The rear end of a DC motor needs closing, and its rear shaft bearing needs a home. 500 a year, for use from -55 to +70 °C.

Positions are measured backwards from the end face of the housing that it closes:
- The housing has a 51 mm bore and is 62 mm outside.
- The steel bearing, 19 mm outside and 6 mm wide, reaches from -2 to +4 mm. It must always be free to slide lengthwise, since the front bearing locates the shaft.
- A wave washer, 18.8 mm outside, pushes on the bearing's rear face with 15 N when squeezed to 1.0 mm.
- Two M3 socket-head bolts at 22.5 mm radius, opposite each other, clamp the motor together. Their heads are 5.5 mm across and 3 mm high, with undersides at +1 mm.
- Side load on the bearing: 87 N at stall.
- Nothing may stand beyond +20 mm.

Centring the bearing in the housing comes first, so the spigot and the bearing pocket are turned in one chucking, from 6061-T6 bar. The back is turned next, the bolt holes are milled, and the part is anodised with the pocket plugged. A coat only 0.01 mm thick would take about 0.01 mm off the pocket's diameter, and with it the play that the bearing needs in the cold.

The pocket is 19.025 mm across. Cooling by 75 K shrinks aluminium about 0.016 mm more than steel on this diameter, so roughly 0.009 mm of play is left at -55 °C. A closer fit would grip the bearing in the cold.

The pocket's floor lies at +5 mm, which gives the washer its 1.0 mm. A 28 mm boss, 7 mm high, puts 2 mm behind that floor and about 4.5 mm round the washer, while the rest of the plate stays 4 mm thick.

The bolt heads sink flush in 6.5 mm counterbores. With the 3 mm spigot in front of them, 4 mm of metal remains under each head.

CAD program (FreeCAD, mm):

```python
"""Rear cover. The end shield: its spigot centres it in the brush case, and its pocket takes the wave washer and the rear bearing."""

from math import cos, radians, sin
import FreeCAD as App
import Part
from FreeCAD import Vector

EDGE = 0.3
PLATE_T = 5
SPIGOT_END = 12
BOLT_L = 110
BOLT_IN = 6
BOLT_R = 22.5
BOLT_TURNS = (90, 270)
M3_CLEAR = 3.4
REAR_OD = 19
REAR_W = 6
REAR_Y = 113
LEAD_IN = 0.5
REAR_FLOAT = 0.025  # seat F6: the rear bearing still slides in the aluminium at -55 C
SLIP = 0.05
CASE_L = 80
REAR_CASE_D = 62
REAR_CASE_ID = 51
REAR_CASE_L = 36
REGISTER_H = 6
COVER_T, COVER_SPIGOT_H, COVER_BOSS_D, COVER_BOSS_H, BOLT_SINK_D = 4, 3, 28, 7, 6.5
WASHER_GAP = 1
REAR_CASE_Y = PLATE_T + CASE_L - REGISTER_H
COVER_Y = REAR_CASE_Y + REAR_CASE_L
BOLT_Y = SPIGOT_END - BOLT_IN + BOLT_L
SHAFT_END = REAR_Y + REAR_W
POCKET_H = SHAFT_END + WASHER_GAP - COVER_Y


def polar(r, angle):
    return r * cos(radians(angle)), r * sin(radians(angle))


spigot_r = (REAR_CASE_ID - SLIP) / 2
pocket_r = (REAR_OD + REAR_FLOAT) / 2

# half section, from the boss on the axis round to the pocket floor
section = [(0, COVER_BOSS_H)]
for diameter, height, base in (
    (COVER_BOSS_D, COVER_BOSS_H, COVER_T),
    (REAR_CASE_D, COVER_T, 0),
):
    section += [
        (diameter / 2 - EDGE, height),
        (diameter / 2, height - EDGE),
        (diameter / 2, base),
    ]
section += [
    (spigot_r, 0),
    (spigot_r, -COVER_SPIGOT_H + EDGE),
    (spigot_r - EDGE, -COVER_SPIGOT_H),
    (pocket_r + LEAD_IN, -COVER_SPIGOT_H),
    (pocket_r, -COVER_SPIGOT_H + LEAD_IN),
    (pocket_r, POCKET_H),
    (0, POCKET_H),
]
points = [Vector(r, 0, z) for r, z in section]
profile = Part.Face(Part.makePolygon(points + points[:1]))
cover = profile.revolve(Vector(0, 0, 0), Vector(0, 0, 1), 360)

sink_h = COVER_Y + COVER_T - BOLT_Y
for turn in BOLT_TURNS:
    x, y = polar(BOLT_R, turn)
    cover = cover.cut(
        Part.makeCylinder(BOLT_SINK_D / 2, sink_h, Vector(x, y, COVER_T - sink_h))
    )
    cover = cover.cut(
        Part.makeCylinder(
            M3_CLEAR / 2, COVER_SPIGOT_H + COVER_T, Vector(x, y, -COVER_SPIGOT_H)
        )
    )

result = cover
Part.show(result)
```
